- Job: the disc that shuts a throttle's air passage, and must never jam in it
- Bore: 75 mm, ±0.01, in an aluminium housing
- Shaft: steel, 9 mm, crossing the bore's axis, with a 1.55 mm slit that the plate slides into; M3 screws at 19.5 mm each side of the bore's axis
- The shaft is held endwise by a bearing 47 mm from the bore's axis; its other end floats
- Shut position: 2° from square to the bore; it may overshoot
- The plate is centred in the bore before its screws are tightened
- Pressure: 0.8 bar when shut
- Leakage: at most 10 kg/h of air at that pressure
- -30 to 120 °C, with fuel vapour
- Yearly need: 200,000

Leakage wants a fine gap and heat wants a wide one, so the two directions get different sizes. Across the shaft the disc is 74.94 mm. Its diagonal over the square edges is 74.955 mm, which still passes the bore, so it can't wedge when it overshoots. Along the shaft, aluminium outgrows steel by 47 x 100 K x 10.3e-6 = 0.048 mm and draws the plate toward the bearing. There I take another 0.04 mm off each side, for a gap of 0.07 mm. The outline is two equal arcs, set 0.08 mm apart.

Half-hard brass C260 expands almost as the housing does. At 1.5 mm thick, the 33 mm overhang sees about 116 MPa under 0.8 bar.

The plate is blanked and pierced, then its edge is cut to size, since blanking won't hold hundredths. The 3.4 mm holes give the M3 screws 0.2 mm of play all round for centring.

The part in FreeCAD (millimetres):

```python
"""Plate."""

import math

import FreeCAD as App
import Part
from FreeCAD import Vector

PLATE_T, PLATE_D, PLATE_SCREW_X, PLATE_HOLE = 1.5, 74.94, 19.5, 3.4
PLATE_RELIEF = 0.04  # off each side along the shaft, which draws the plate toward its ball bearing as the housing warms

side_x = PLATE_D / 2 - PLATE_RELIEF
tip_y = math.sqrt((PLATE_D / 2) ** 2 - PLATE_RELIEF**2)  # where the two arcs meet

z = -PLATE_T / 2
right = Part.Arc(Vector(0, -tip_y, z), Vector(side_x, 0, z), Vector(0, tip_y, z))
left = Part.Arc(Vector(0, tip_y, z), Vector(-side_x, 0, z), Vector(0, -tip_y, z))
outline = Part.Wire([right.toShape(), left.toShape()])
plate = Part.Face(outline).extrude(Vector(0, 0, PLATE_T))

for x in (-PLATE_SCREW_X, PLATE_SCREW_X):
    plate = plate.cut(Part.makeCylinder(PLATE_HOLE / 2, PLATE_T + 2, Vector(x, 0, z - 1)))

result = plate
Part.show(result)
```
